Design the lid over one contact chamber of a circuit breaker. Its top is also the floor of a gas duct.

- Datum: the axis of the rotating contact bridge. Plus is toward the line end, heights are above the axis.
- Space for the plate: heights 20 to 21.5, between the line strap and arc chutes below and the deck's tongues above.
- Chamber walls at that height: 17.1 apart within 17 of the axis, 23.9 apart beyond.
- Ends: a vent plate at +41.8. At the other end, gas rises between the chute's face at -31.5 and a wall at -33.9, and that gap must stay open.
- A 2.9 screw at +29.9 on the centreline clamps strap and lid to the deck.
- A short circuit throws the bridge, 5 thick, fully open. The lid must stop it there: its flat back then lies level at height 14.5, from -14.5 to -19.5. The arc chute starts at -17.5.
- Arc heat on both faces. 300,000 a year.

Arc gas on both faces calls for a thermoset, so the lid is BMC, compression moulded in a plain two-plate tool.

It is a 1.5 plate that follows the chamber: 23.6 wide at the ends and 16.8 at the waist, about 0.15 clear of each wall. The waist also locates it lengthwise. It ends at -31.5, level with the chute, so the 2.4 gap for rising gas stays open.

The bridge's stop is a block moulded under the plate, 5.5 deep, which brings its face to height 14.5. It runs from -17.4 to -13.5, just short of the chute, and meets the bridge's back over about 2.8. It is 16.4 wide, nearly the full waist, and has 1° of draft.

One 3.3 hole passes the strap's screw, which holds the lid as well.

CAD program (build123d, mm):

```python
"""Pole lid. Plus y is toward the line end and z is up; the bridge's axis, the brief's datum, lies at y 3.5, z 23.
AXIS holds that point as (y, z), so AXIS.X is a y and AXIS.Y a z."""

from build123d import *

PITCH = 30
POLES = (-PITCH, 0, PITCH)
FLOOR = 3
ROOF = 43
DUCT = 44.5
CHAMBER = 11.6
THROAT = 8.2
BAY_BACK = 45
STRAP_SCREWS = [(x, 33.4) for x in POLES]
AXIS = Vector(3.5, (FLOOR + ROOF) / 2)
BRIDGE_BACK = 14.5
CHUTE_IN = 17.5
CHUTE_OUT = 31.5
LEDGE = 13.5
ADD = Mode.ADD
CUT = Mode.SUBTRACT


def prism(sketch, start, end, plane=Plane.XY, draft=0, mode=ADD):
    """A sketch extruded between two levels of a plane, narrowing toward the end."""
    way = Vector(0, 0, end - start).normalized()
    solids = extrude(sketch, abs(end - start), way, mode=Mode.PRIVATE).solids()
    if draft:
        solids = [s.draft(s.faces() - s.faces().filter_by(Plane.XY), Plane((0, 0, 0), z_dir=way), draft) for s in solids]
    return add([plane.offset(start) * s for s in solids], mode=mode)


def block(us, vs, levels, plane=Plane.XY, draft=0, mode=ADD, r=0):
    with BuildSketch() as s, Locations((sum(us) / 2, sum(vs) / 2)):
        Rectangle(abs(us[1] - us[0]), abs(vs[1] - vs[0]))
        if r:
            fillet(s.vertices(), r)
    return prism(s.sketch, *levels, plane, draft, mode)


def rounds(places, d, levels, plane=Plane.XY, draft=0, mode=ADD):
    with BuildSketch() as s, Locations(*places):
        Circle(d / 2)
    return prism(s.sketch, *levels, plane, draft, mode)


def span(half, middle=0):
    return middle - half, middle + half


def outline(*corners):
    """A face from corners (u, v) or (u, v, radius)."""
    with BuildSketch() as s:
        Polygon(*[c[:2] for c in corners])
        for c in corners:
            if len(c) > 2:
                fillet(s.vertices().sort_by_distance((*c[:2], 0))[0], c[2])
    return s.sketch


def pole_outline(inset, front):
    """The plan of a pole under the deck."""
    wide, narrow, step = CHAMBER + 0.25 - inset, THROAT + 0.25 - inset, CHUTE_IN - 0.3 + inset
    half = [(wide, front), (wide, AXIS.X - step), (narrow, AXIS.X - step), (narrow, AXIS.X + step), (wide, AXIS.X + step), (wide, BAY_BACK + 0.2)]
    return outline(*[(s * x, y) for s in (1, -1) for x, y in half[::s]])


with BuildPart() as p:
    prism(pole_outline(0.05, AXIS.X - CHUTE_OUT), ROOF, DUCT)
    block(span(THROAT), (AXIS.X - CHUTE_IN + 0.1, AXIS.X - LEDGE), (ROOF, AXIS.Y + BRIDGE_BACK), draft=1)
    rounds(STRAP_SCREWS[1:2], 3.3, (ROOF, DUCT), mode=CUT)

result = p.part
```
